A breather draws its air through transformer oil, and this part holds that oil under the gel chamber. The crew must see the oil's level and state. Depths are below the cap's underside.

- Seat: a groove 60.2 mm across with its ceiling 1 mm above the underside, and a skirt 2 mm deep opening to 60.7 mm. A 10 mm wide key in front reaches 1 mm down. Seven flutes, 45° apart from the key, bring air up.
- Dip tube: 35 mm outside, 31.5 mm bore, lip at depth 23.5. Oil should cover the lip by 3 to 6 mm.
- Bail: a 5 mm strip swinging from the back about an axis at depth 6, 3 mm behind centre. Its middle has a hump of 10 mm radius, whose top is 28.7 mm from the axis and pulls up with 12 N. Beside the hump the strip runs lower than that top: by 3.8 mm at 9.5 mm from the middle, and by 2.8 mm at 24 mm. It may stretch 2.5 mm, and should stop about 5° past centre.

Air needs 50 mm². It must stand on a bench when removed. Sun and rain; 20,000 a year.

Clear polycarbonate, in a UV-stabilised grade so that the sun doesn't yellow it or make it brittle, shows the oil and takes knocks. It is injection moulded with 2 mm walls, gated in the middle so that the melt rises evenly to the rim.

The cup is 37.5 mm high without its feet and 59.5 mm across the rim, about 0.6 mm a side free in the skirt. Seven rim notches, 5 mm wide and 2 mm deep, pass air through 65 mm². A keyway in front fits the key, so the ramp always faces the opening bail.

Two arrows mark the oil 17.5 mm above the cup's own underside. That is depth 19, so the lip is covered by 4.5 mm.

A hollow post in the floor takes the bail's hump in its mouth. Behind it the floor rises on a 31 mm radius about the bail's axis, so the strip stretches only about 2.3 mm. A flat floor's heel would stand about 39 mm away, far beyond what the strip can give.

Feet 2 mm high let the cup stand, and two of them stop the shut bail.

The part in CadQuery (millimetres):

```python
"""Oil cup. The underside of its floor is on z = 0 and the cap's underside on z = 36.5; the front faces -y."""

import cadquery as cq
from math import cos, radians, sin, tan

PIVOT_DROP = 6
PIVOT_Y = 3
GROOVE_H = 1
SKIRT_DRAFT = 5
KEY_W = 10
KEY_FLANK = 60
SLOT_DRAFT = 10
MOULD_DRAFT, MOULD_R = 1.5, 0.5
CUP_D, CUP_FOOT_D, CUP_H, CUP_WALL, CUP_R = 59.5, 56.5, 37.5, 2, 2.5
WAIST_D, WAIST_Z, STEP_W, STEP_H = 57.5, 14.5, 0.5, 1.5
LIP_H, KEY_PLAY = 2.5, 0.5  # the tapered lip that enters the skirt
NOTCH_ANGLES, NOTCH_W, NOTCH_H = range(45, 360, 45), 5, 2  # air inlets in the rim, 65 mm2 in all
POST_D, POST_DRAFT = 16, 6  # hollow post; the bail's hump clicks into its mouth
POST_H, DIMPLE_D, DIMPLE_H = 13, 4, 1.2  # the dimple is where the sprue is drilled out
RAMP_R = 31  # the back of the floor rises on this radius about the bail's pivots
FOOT_R, FOOT_T, FOOT_H, TAB_W = 25.2, 1.4, 2, 22  # a foot ring in three parts: the tab, and two that stop the shut bail
STOP_Y, STOP_L = -2.5, 10
PIP_D, PIP_X, PIP_Y, PIP_DRAFT = 3, 11, 10.5, 15  # rear feet, which the low parts of the bail pass under
MARK_Z, MARK_FROM, MARK_TO, MARK_W, MARK_HEAD, MARK_DEPTH = 17.5, 12, 19.5, 0.8, 3, 0.2
CUP_Z = 3
BOTTOM_Z = CUP_Z + CUP_H - GROOVE_H
PIVOT_Z = BOTTOM_Z - PIVOT_DROP


def lean(height, angle):
    return height * tan(radians(angle))


def corner(point):
    return cq.selectors.NearestToPointSelector((*point, 0))


def level_marks():
    """Two arrows in the front of the cup's wall, at the height to which it is filled."""
    neck = MARK_TO - MARK_HEAD
    arrow = (
        cq.Workplane("XZ", origin=(0, 0, MARK_Z))
        .polyline([
            (MARK_FROM, -MARK_W / 2), (neck, -MARK_W / 2), (neck, -MARK_HEAD / 2), (MARK_TO, 0),
            (neck, MARK_HEAD / 2), (neck, MARK_W / 2), (MARK_FROM, MARK_W / 2),
        ])
        .close()
        .extrude(CUP_D / 2)
    )
    core = cq.Solid.makeCone(
        WAIST_D / 2 + STEP_W - MARK_DEPTH, CUP_D / 2 - MARK_DEPTH, CUP_H - WAIST_Z, pnt=cq.Vector(0, 0, WAIST_Z)
    )
    return arrow.union(arrow.mirror("YZ")).cut(core)


def cup_body(inset, heel_r):
    """The cup's outside, or with an inset the room in it, without the post."""
    top = CUP_D / 2 - inset
    lip = (top, CUP_H) if inset else (top - lean(LIP_H, SKIRT_DRAFT), CUP_H)
    body = (
        cq.Workplane("XZ")
        .polyline([
            (0, inset), (CUP_FOOT_D / 2 - inset, inset), (WAIST_D / 2 - inset, WAIST_Z),
            (WAIST_D / 2 + STEP_W - inset, WAIST_Z + STEP_H), (top, CUP_H - LIP_H), lip, (0, CUP_H),
        ])
        .close()
        .revolve()
    )
    ramp_r = RAMP_R - inset
    ramp = (
        cq.Workplane("YZ", origin=(0, PIVOT_Y, PIVOT_Z - CUP_Z))
        .moveTo(0, -ramp_r)
        .threePointArc((ramp_r * cos(radians(45)), -ramp_r * sin(radians(45))), (ramp_r, 0))
        .lineTo(CUP_D, 0)
        .lineTo(CUP_D, -CUP_D)
        .lineTo(0, -CUP_D)
        .close()
        .extrude(CUP_D, both=True)
    )
    return (
        body.cut(ramp)
        .faces("%CONE").faces("<Z")
        .edges("not %LINE")
        .filter(lambda edge: edge.BoundingBox().zmin < WAIST_Z / 2)
        .fillet(heel_r)
    )


post, bore, roof = POST_D / 2, POST_D / 2 - CUP_WALL, POST_H - CUP_WALL
post_root, post_top = (post, CUP_WALL), (post - lean(POST_H, POST_DRAFT), POST_H)
mouth, bore_top = (bore, 0), (bore - lean(POST_H, POST_DRAFT), roof)

cup = cup_body(0, CUP_R).edges(">Z").fillet(MOULD_R)

# rear feet
pip = cq.Solid.makeCone(
    PIP_D / 2 - lean(FOOT_H, PIP_DRAFT), PIP_D / 2 + lean(CUP_WALL, PIP_DRAFT), FOOT_H + CUP_WALL
)
pips = (
    cq.Workplane("XY", origin=(0, 0, -FOOT_H))
    .pushPoints([(-PIP_X, PIP_Y), (PIP_X, PIP_Y)])
    .eachpoint(lambda loc: pip.moved(loc))
)
cup = (
    cup.union(pips)
    .edges(cq.selectors.BoxSelector(
        (-PIP_X - PIP_D, PIP_Y - PIP_D, -FOOT_H - 1), (PIP_X + PIP_D, PIP_Y + PIP_D, CUP_WALL), boundingbox=True
    ))
    .edges("not %LINE")
    .fillet(MOULD_R)
)

ring = (
    cq.Sketch()
    .push([(0, -CUP_D / 2)]).rect(TAB_W, CUP_D).reset()
    .push([(0, STOP_Y - STOP_L / 2)]).rect(CUP_D, STOP_L).reset()
    .circle(FOOT_R, mode="i")
    .circle(FOOT_R - FOOT_T, mode="s")
    .reset()
    .vertices()
    .fillet(MOULD_R)
)
feet = cq.Workplane("XY").placeSketch(ring).extrude(-FOOT_H, taper=MOULD_DRAFT)
reach = FOOT_R + MOULD_R / 2
cup = (
    cup.union(feet)
    .edges(cq.selectors.BoxSelector((-reach, -reach, -0.1), (reach, 0, 0.1), boundingbox=True))
    .fillet(MOULD_R)
)

cup = cup.cut(cup_body(CUP_WALL, CUP_WALL / 2))

# post
section = (
    cq.Sketch()
    .polygon([
        (0, CUP_WALL / 2), (post + CUP_WALL, CUP_WALL), post_root, post_top, (0, POST_H + DIMPLE_H), (0, CUP_WALL / 2),
    ])
    .vertices(corner(post_top)).fillet(CUP_R).reset()
    .vertices(corner(post_root)).fillet(CUP_WALL / 2).reset()
)
cup = cup.union(cq.Workplane("XZ").placeSketch(section).revolve())

hollow = (
    cq.Sketch()
    .polygon([
        (0, -FOOT_H), (post, 0), mouth, bore_top, (DIMPLE_D / 2, roof), (0, roof + DIMPLE_H), (0, -FOOT_H),
    ])
    .vertices(corner(mouth) + corner(bore_top)).fillet(CUP_WALL / 2).reset()
)
cup = cup.cut(cq.Workplane("XZ").placeSketch(hollow).revolve())

notch = (
    cq.Sketch()
    .trapezoid(NOTCH_W, NOTCH_H, 90 - SLOT_DRAFT, angle=180)
    .vertices("<Y").fillet(MOULD_R).reset()
)
inlet = cq.Workplane("XZ", origin=(0, 0, CUP_H - NOTCH_H / 2)).placeSketch(notch).extrude(CUP_D)
for angle in NOTCH_ANGLES:
    cup = cup.cut(inlet.rotate((0, 0, 0), (0, 0, 1), angle))

keyway = (
    cq.Sketch()
    .trapezoid(KEY_W + 2 * KEY_PLAY, LIP_H, KEY_FLANK, angle=180)
    .vertices("<Y").fillet(MOULD_R).reset()
)
cup = cup.cut(cq.Workplane("XZ", origin=(0, 0, CUP_H - LIP_H / 2)).placeSketch(keyway).extrude(CUP_D))

result = cup.cut(level_marks())
```
